- Protects the brake and encoder on the back of a servo motor, inside a robot arm.
- Datum: the rear face of the motor's end shield, 68 mm in diameter.
- Two M3 threads in that face, opposite each other on a 62 mm circle.
- The heads of the shield's own four M3 screws stand on that face, on the same circle, 45 degrees from the threads: 5.5 mm in diameter, 3 mm high.
- Brake: 46 mm diameter, 16 mm high. Encoder board above it: 30 mm diameter, from 20 to 21.6 mm, with parts and plug up to 27 mm.
- The motor's leads come out through a notch 10 mm wide in the shield's edge, a quarter turn from the threads. The brake's and encoder's leads leave on the same side.
- The motor may reach 100 °C; the material must not feed a fire.
- No load but handling.
- Three per robot, 9,000 a year.

Nine thousand a year pays for a mould. PBT with 30% glass, in a flame-retardant grade, stands the motor's heat and keeps its shape.

The cap is a plain cup with a 1.5 mm wall. It is 48.5 mm wide inside at the mouth, and 1 degree of draft still leaves it clear of the 46 mm brake. Inside it is 27.5 mm deep, just over the encoder's plug.

All leads leave through one slot, 15 mm wide, on the side of the shield's notch. The slot runs down to the open rim, so the mould's core forms it against the cavity and no slide is needed. Its faces slope 4 degrees so that the steel shuts without rubbing.

Two screws need no full flange. Two ears, 12 mm wide and 2 mm thick, reach the M3 threads, and the rest of the shield's rim stays free.

The model, in FreeCAD:

```python
"""Arm motor cap."""

import math
import FreeCAD as App
import Part
from FreeCAD import Vector

DRAFT = 1
CLEAR = {3: 3.4}
# Arm motor
d, pcd = 68, 62
brake_d, brake = 46, 16
BOARD_POST = 4
CAP_WALL, CAP_ROOM, CAP_SLOT, SHUT_OFF = 1.5, 7.5, 15, 4


def oblong(x0, x1, y0, y1, r, z):
    """A rectangle with round corners at height z."""
    centres = [Vector(x1 - r, y1 - r, z), Vector(x0 + r, y1 - r, z), Vector(x0 + r, y0 + r, z), Vector(x1 - r, y0 + r, z)]
    arcs = []
    for k, centre in enumerate(centres):
        circle = Part.Circle(centre, Vector(0, 0, 1), r)
        arcs.append(Part.ArcOfCircle(circle, k * math.pi / 2, (k + 1) * math.pi / 2))
    edges = []
    for arc, following in zip(arcs, arcs[1:] + arcs[:1]):
        edges.append(arc.toShape())
        edges.append(Part.LineSegment(arc.EndPoint, following.StartPoint).toShape())
    return Part.Wire(edges)


def prism(x0, x1, y0, y1, r, z0, z1, taper):
    """An oblong pushed from z0 to z1, narrowing by taper."""
    inset = (z1 - z0) * math.tan(math.radians(taper))
    start = oblong(x0, x1, y0, y1, r, z0)
    end = oblong(x0 + inset, x1 - inset, y0 + inset, y1 - inset, r - inset, z1)
    return Part.makeLoft([start, end], True, True)


def rod(d, spot, z0, z1, taper, edge=0.0):
    """A round rod from z0 to z1, narrowing by taper, with its far edge rounded."""
    height = z1 - z0
    end_r = d / 2 - height * math.tan(math.radians(taper))
    body = Part.makeCone(d / 2, end_r, height, Vector(spot[0], spot[1], z0))
    if edge:
        body = body.makeFillet(edge, [e for e in body.Edges if e.CenterOfMass.z > z1 - 0.01])
    return body


cap_spots = [(0, pcd / 2), (0, -pcd / 2)]

CAP_FLANGE, CAP_EAR = 2, 12

deep, inside = brake + BOARD_POST + CAP_ROOM, brake_d + 2.5

outer = prism(-CAP_EAR / 2, CAP_EAR / 2, -d / 2, d / 2, 3, 0, CAP_FLANGE, DRAFT)
outer = outer.fuse(rod(inside + 2 * CAP_WALL, (0, 0), 0, deep + CAP_WALL, DRAFT, 2.5)).removeSplitter()
for spot in cap_spots:
    outer = outer.cut(rod(CLEAR[3], spot, -1, 3, -DRAFT))

room = rod(inside, (0, 0), -1, deep, DRAFT, 1)
slot = prism(0, d / 2 + 3, -CAP_SLOT / 2, CAP_SLOT / 2, 3, -1, deep - 1.2, SHUT_OFF)
room = room.fuse(slot).removeSplitter()

result = outer.cut(room).removeSplitter()
Part.show(result)
```
